This lid closes the output box on the back of a folding solar panel, inside a zipped pocket, at -40 to +70 C and in a V-0 material; 20,000 are needed a year. From the centre of the box's glued face, the base's rim is 95.4 x 61.4 mm with 5 mm corners at z = 4.6, with a lip 1 mm high set in 1.15 mm; the circuit board's top is at z = 5.6, and four screws, 2.2 x 6 mm with heads 4.2 mm across, at x = ±38.5 and y = ±21.5, clamp lid and board to the base and must end above z = 0. On the -y side, from the board's top up, the sockets and lamp need clear openings of 15 x 7.5 mm at x = -22 and 1, 11 x 9 mm at x = 23 and 3 x 3.5 mm at x = -10.5; nothing may rise above z = 20.

Flame class and heat point to PC V0, injection moulded. The walls are 2.2 mm with 3 degrees of draft, the roof is 1.6 mm, and the top is at z = 16.5.

The openings are notches that run down to the rim, so the mould needs no slides. The tallest reaches the roof's underside and clears the 9 mm high space asked for by 0.3 mm.

Four hollow posts come down onto the board. Each ends in a 1.2 mm web under a 5 mm well for the screw's head, which puts the screw's tip at z = 0.8. The rim stands 0.3 mm clear of the base, so the screws clamp the board and not the rim. A step inside the rim passes over the base's lip with 0.15 mm of play.

The part in FreeCAD (millimetres):

```python
"""Box lid."""

import FreeCAD as App
import Part
from FreeCAD import Vector
from math import radians, tan

PCB_L = 90
PCB_W = 56
PCB_T = 1.2
PCB_Z = 4.4
PCB_HOLE = 2.7
WALL, FLOOR, INSIDE_R, PLAY, DRAFT, PIN_DRAFT = 2.2, 1.6, 0.6, 0.5, 3, 1
BOX_L, BOX_W, BOX_H, BOX_R = PCB_L + 2 * (WALL + PLAY), PCB_W + 2 * (WALL + PLAY), 16.5, 5
SPLIT_Z, LIP_W, LIP_H, LIP_PLAY, RIM_GAP = PCB_Z + 0.2, 1.05, 1, 0.15, 0.3
SCREW_XY = [(sx * (PCB_L / 2 - 6.5), sy * (PCB_W / 2 - 6.5)) for sx in (-1, 1) for sy in (-1, 1)]
WELL_D = 5
WELL_WALL = 1.2
PCB_TOP = PCB_Z + PCB_T
LID_Z = SPLIT_Z + RIM_GAP  # the lid's wells bear on the board, and its rim stands clear
USB_X, USB_PORT = (-22, 1), (15.4, 8)  # round the sockets for USB-A plugs of 12 x 4.5
JACK_X, JACK_PORT = 23, (12, 9.3)  # round the socket for a 5.5 x 2.1 barrel plug
LED_X = -10.5
LED_PORT = (3.4, 3.7)


def box_outline(inset, z):
    """The box's outline moved in by inset, at the height z."""
    x, y = BOX_L / 2 - BOX_R, BOX_W / 2 - BOX_R
    arcs = [
        Part.makeCircle(BOX_R - inset, Vector(sx * x, sy * y, z), Vector(0, 0, 1), angle, angle + 90)
        for sx, sy, angle in [(1, 1, 0), (-1, 1, 90), (-1, -1, 180), (1, -1, 270)]
    ]
    edges = []
    for i, arc in enumerate(arcs):
        start = arcs[i - 1].valueAt(arcs[i - 1].LastParameter)
        edges += [Part.makeLine(start, arc.valueAt(arc.FirstParameter)), arc]
    return Part.Wire(edges)


def box_room(inset, start, end, corner=0):
    """The box's outline moved in by inset at the height start, drafted toward the height end."""
    end_inset = inset + (end - start) * tan(radians(DRAFT))
    room = Part.makeLoft([box_outline(inset, start), box_outline(end_inset, end)], True, True)
    if corner:
        top = max(room.Faces, key=lambda face: face.CenterOfMass.z)
        room = room.makeFillet(corner, top.Edges)
    return room


def boss_roots(part, z):
    return [edge for edge in part.Edges if abs(edge.CenterOfMass.z - z) < 0.01 and edge.isClosed()]


def lid_ports():
    """The notches round the sockets and the lamp, open to the lid's rim."""
    y = 2 * WALL - BOX_W / 2
    ports = []
    for x, (width, height) in [(x, USB_PORT) for x in USB_X] + [(JACK_X, JACK_PORT), (LED_X, LED_PORT)]:
        top = PCB_TOP + height
        half = width / 2
        foot = half + (top - SPLIT_Z) * tan(radians(PIN_DRAFT))
        outline = Part.makePolygon([
            Vector(x - foot, y, SPLIT_Z),
            Vector(x + foot, y, SPLIT_Z),
            Vector(x + half, y, top),
            Vector(x - half, y, top),
            Vector(x - foot, y, SPLIT_Z),
        ])
        ports.append(Part.Face(outline).extrude(Vector(0, -2 * WALL, 0)))
    return ports


def screw_cones(radius, z, height):
    """A cone at each screw, widening upward from radius at the height z."""
    top_radius = radius + height * tan(radians(PIN_DRAFT))
    return [Part.makeCone(radius, top_radius, height, Vector(x, y, z)) for x, y in SCREW_XY]


def lid_wells():
    """The recesses for the screws' heads."""
    return screw_cones(WELL_D / 2, PCB_TOP + WELL_WALL, BOX_H)


# four screws draw it onto the board and the base
bosses = screw_cones(WELL_D / 2 + WELL_WALL, PCB_TOP, BOX_H - FLOOR - PCB_TOP)
part = box_room(0, LID_Z, BOX_H, FLOOR)
part = part.cut(box_room(WALL, LID_Z, BOX_H - FLOOR, INSIDE_R))
part = part.cut(box_room(WALL - LIP_W - LIP_PLAY, LID_Z, LID_Z + LIP_H))
for port in lid_ports():
    part = part.cut(port)
part = part.removeSplitter()
for boss in bosses:
    part = part.fuse(boss)
part = part.removeSplitter()
part = part.makeFillet(INSIDE_R, boss_roots(part, BOX_H - FLOOR))
for well in lid_wells():
    part = part.cut(well)
for x, y in SCREW_XY:
    part = part.cut(Part.makeCylinder(PCB_HOLE / 2, BOX_H, Vector(x, y, 0)))

result = part.removeSplitter()
Part.show(result)
```
